The operator of a survey drone changes its battery packs through a hatch on each flank of the belly bay. This piece is that hatch.

- Opening: 210 mm between the bay's end walls, 57 mm up the slope, which leans 26° from upright.
- Fixing: a bar with an M3 thread behind each end, its axis 101 mm from the middle and halfway up.
- The screws have a waist behind a short M3 thread, and must not fall out when the hatch is off.
- Socket behind it: 26 × 22 mm on the left, 16 × 9 on the right. Its centre lies 29 mm up from the hatch's lower edge and 26 mm rearward of the middle. Its plug must reach it with the hatch shut.
- Load: a 385 g pack pressing outward at 3 g, 11 N.
- 120 a year, one design for both flanks.

With only 11 N to hold, the hatch can be light: 2 mm phenolic laminate, routed to 56 × 209.4 mm. That leaves 0.3 mm at each end wall.

Two holes are tapped M3 right through. The screw's thread is driven through the hatch once, and the waist then turns freely in it. The four turns of thread in the laminate only keep the screw captive; the bar behind carries the load.

One window, 27.2 × 23.2 mm, clears the larger socket by 0.6 mm all round. The smaller one lies in the same place, so the same piece turned over fits the other flank. That works because the holes are tapped through and both faces are alike. Above and below the window at least 13 mm of sheet remains.

The part in CadQuery (millimetres):

```python
"""Bay side. A hatch, with a window for the socket behind it; x runs up the slope from its middle."""

import cadquery as cq

PLATE_T = 2
BAY_Y = 105
BAY_SIDE_H = 56
HATCH_BAR = 8
HATCH_BAR_Y = BAY_Y - HATCH_BAR / 2
PLUG_Y = 26
PLUG_UP = 29
PLUG_SIZE = (26, 22)

side = (
    cq.Workplane("XY")
    .box(BAY_SIDE_H, 2 * BAY_Y - 0.6, PLATE_T, centered=(True, True, False))
    .edges("|Z")
    .fillet(1)
)

screw_holes = (
    cq.Workplane("XY")
    .pushPoints([(0, -HATCH_BAR_Y), (0, HATCH_BAR_Y)])
    .circle(3 / 2)  # M3, keeps its screw captive
    .extrude(PLATE_T)
)

window = (
    cq.Workplane("XY")
    .center(PLUG_UP - BAY_SIDE_H / 2, PLUG_Y)
    .rect(PLUG_SIZE[0] + 1.2, PLUG_SIZE[1] + 1.2)
    .extrude(PLATE_T)
    .edges("|Z")
    .fillet(2.5)
)

result = side.cut(screw_holes).cut(window)
```
